Design the middle body of a 5.5 kW servo motor. Each robot has three, so 600 a year.

Zero is the joint with the front shield, and the joint with the rear shield is at 270. Both shields enter with spigots of 156, 5 long, and share your outside: an octagon, 176 across flats. The stator, 155.94 outside and 190 long, must sit from 40 to 230 and goes in from the rear. Its coils stand out 28 at each end and are 138 across.

Four M6 tie bolts run the whole length on a circle of 172, at the octagon's corners, and pull the motor together. The stator's reaction peaks at 87 N m, and its heat must leave through your wall. Dust and splashes reach the outside; liquid gasket closes both joints.

The section is the same over all 270 mm, so it is an extrusion in 6063-T6, which also conducts heat well. The tie bolts' ways come with it as channels of 7. Drilled, they would be four deep holes of 270. The octagon puts metal at the corners where the bolts pass, and leaves 10 of wall at the flats.

I extrude the bore at 151 and machine only what has to fit. From the rear it is opened to 156 as far as 40, and the remaining step of 2.5 is the shoulder that places the stator. The coils, at 138, pass inside it. At the front, 6 mm are opened to 156 for the shield's spigot.

The stator has 0.06 of play for a heat-conducting epoxy. The bond covers π × 156 × 190 = 93,000 mm², so 87 N m at a radius of 78 shears it with only 0.012 MPa. Heat is the harder test. Aluminium grows by 11 × 10⁻⁶ per kelvin more than the stator's steel, so from 20 to 100 °C the bore draws away by 11 × 10⁻⁶ × 156 × 80 = 0.14 mm, over twice the play, and would tear a bond that had set cold. The epoxy must therefore cure at 130 °C: the housing then shrinks onto the stator as it cools, and grips it at every working temperature. At 20 °C this puts at most 11 × 10⁻⁶ × 110 × 69,000 = 83 MPa into the wall, about half of what 6063-T6 bears before it yields. No key or screw is needed.

The part in CadQuery (millimetres):

```python
"""Large motor housing. z counts from the motor's mounting face, so the joint with the front shield, the brief's zero, lies at z = 40."""

import math
import cadquery as cq

LEAD = 1  # lead-in of seats and spigots
TIE_WAY = {5: 5.8, 6: 7}  # ISO 273 coarse: the tie bolts' channels, which are extruded and not drilled
LARGE = dict(flats=176, front=40, housing=270, spigot=5, bore=156, stack_at=80, tie_at=86, tie=6)


def polar(r, angle):
    return r * math.cos(math.radians(angle)), r * math.sin(math.radians(angle))


def circle_of(d, count, first=0.0):
    return [polar(d / 2, first + 360 * k / count) for k in range(count)]


def octagon(m):
    return circle_of(m["flats"] / math.cos(math.pi / 8), 8, 22.5)


def tie_spots(m):
    return circle_of(2 * m["tie_at"], 4, 22.5)


STATOR_STEP = 5  # the extrusion's bore is this much under the stator, and stays as its shoulder


def extrusion(m):
    return (
        cq.Workplane("XY", origin=(0, 0, m["front"]))
        .polyline(octagon(m))
        .close()
        .extrude(m["housing"])
        .edges("|Z")
        .fillet(8)
        .faces(">Z")
        .workplane(origin=(0, 0, 0))
        .pushPoints(tie_spots(m))
        .hole(TIE_WAY[m["tie"]])
    )


def make_motor_housing(m):
    rear = m["front"] + m["housing"]
    return (
        extrusion(m)
        # stator
        .faces(">Z")
        .workplane(origin=(0, 0, 0))
        .cboreHole(m["bore"] - STATOR_STEP, m["bore"], rear - m["stack_at"])
        # front shield
        .faces("<Z")
        .workplane(origin=(0, 0, 0))
        .circle(m["bore"] / 2)
        .cutBlind(-(m["spigot"] + 1))
        .faces("<Z or >Z")
        .edges(cq.selectors.RadiusNthSelector(-1))
        .chamfer(LEAD)
    )


result = make_motor_housing(LARGE)
```
